The fixed half of a drone's rotor motor holds the bearings and the wound stator. Datum: its mounting face, z toward the propeller. The mount below is a 4.5 mm pad with a 22.1 mm centring hole and four 4.5 mm holes on a 30 mm circle, screwed from beneath. The pad is 40 mm across, and a 36 mm wide arm, flush with it, runs off between two of the holes. Two 8 x 19 x 6 ball bearings are needed, with a 7 mm spacer between their inner rings; the shaft's collar meets the upper one at z 19. The stator has a 52 mm bore, and its stack runs from z 8 to 16. Its coils start 27.6 mm from the axis and reach down to z 4.5. The spinning bell's roof is at z 21.5. Thrust is 60 N, torque 1.8 N m. Cooling air should get through to the windings. We make 400 a year, for outdoor use.

Bearings, stator and pilot must share one axis, so this is a turned part in 6061, finished on the mill. The bearings press into seats with 0.01 mm of interference, at z 0 to 6 and 13 to 19. The shoulders between them are 7 mm apart, the same as the spacer, so the rings line up without side load. A 2 mm pilot, 21.9 across, drops into the mount.

The stator is bonded on a 51.9 mm seat. 1.8 N m there is only 69 N over some 1,300 mm² of adhesive. The flange under the stack ends at a radius of 27 mm, which clears the coils by 0.6.

A 6 mm web joins tube and rim and takes the four M4 threads; an M4 x 10 screw reaches 5.5 mm into it. Above the web the part is hollowed out, leaving about 2 mm round the bearings and 1.5 at the rim. Four windows between 5 mm spokes let air in. They lie 19 to 24.5 mm from the axis, so pad and arm cover some two fifths of their area, and the rest stays open.

The model, in CadQuery:

```python
"""Motor base. Bearing tube, spoked web and stator seat."""

import cadquery as cq

BOND = 0.05
MOTOR_BOLT_R = 15
PILOT_D = 22
PILOT_H = 2
BEARING_D = 19
BEARING_W = 6
BEARING_Z = (0, 13)
BEARING_TIGHT = 0.01
BASE_R, BASE_WEB, BASE_HUB_R, BASE_RING_R, BASE_H = 27, 6, 11.5, 24.5, 19
STATOR_BORE_R = 26
STACK = (8, 16)


def windows(inner, outer, count, spoke, radius, height):
    """The openings of a spoked wheel."""
    spokes = (
        cq.Workplane("XY")
        .polarArray((outer + 1) / 2, 0, 360, count)
        .rect(outer + 1, spoke)
        .extrude(height)
    )
    return (
        cq.Workplane("XY")
        .circle(outer)
        .circle(inner)
        .extrude(height)
        .cut(spokes)
        .edges("|Z")
        .fillet(radius)
    )


SEAT_R, LIP_R, LEAD = (BEARING_D - BEARING_TIGHT) / 2, 8.25, 0.3
BASE_OUTSIDE = [
    (BASE_HUB_R, BASE_H),
    (BASE_HUB_R, STACK[1]),
    (STATOR_BORE_R - BOND - LEAD, STACK[1]),
    (STATOR_BORE_R - BOND, STACK[1] - LEAD),
    (STATOR_BORE_R - BOND, STACK[0]),
    (BASE_R, STACK[0]),
    (BASE_R, 0),
    (PILOT_D / 2 - BOND, 0),
    (PILOT_D / 2 - BOND, LEAD - PILOT_H),
    (PILOT_D / 2 - BOND - LEAD, -PILOT_H),
]
BASE_INSIDE = [
    (SEAT_R + LEAD, -PILOT_H),
    (SEAT_R, LEAD - PILOT_H),
    (SEAT_R, BEARING_W),
    (LIP_R, BEARING_W),
    (LIP_R, BEARING_Z[1]),
    (SEAT_R, BEARING_Z[1]),
    (SEAT_R, BASE_H - LEAD),
    (SEAT_R + LEAD, BASE_H),
]

base = (
    cq.Workplane("XZ")
    .polyline(BASE_OUTSIDE + BASE_INSIDE)
    .close()
    .revolve(360, (0, 0, 0), (0, 1, 0))
)
trough = (
    cq.Workplane("XY")
    .workplane(offset=BASE_WEB)
    .circle(BASE_RING_R)
    .circle(BASE_HUB_R)
    .extrude(BASE_H - BASE_WEB)
)
bolt_holes = (
    cq.Workplane("XY")
    .polarArray(MOTOR_BOLT_R, 45, 360, 4)
    .circle(4 / 2)
    .extrude(BASE_WEB)
)
base = (
    base.cut(trough)
    .cut(windows(19, BASE_RING_R, 4, 5, 2.2, BASE_WEB))
    .cut(bolt_holes)
)

result = base
```
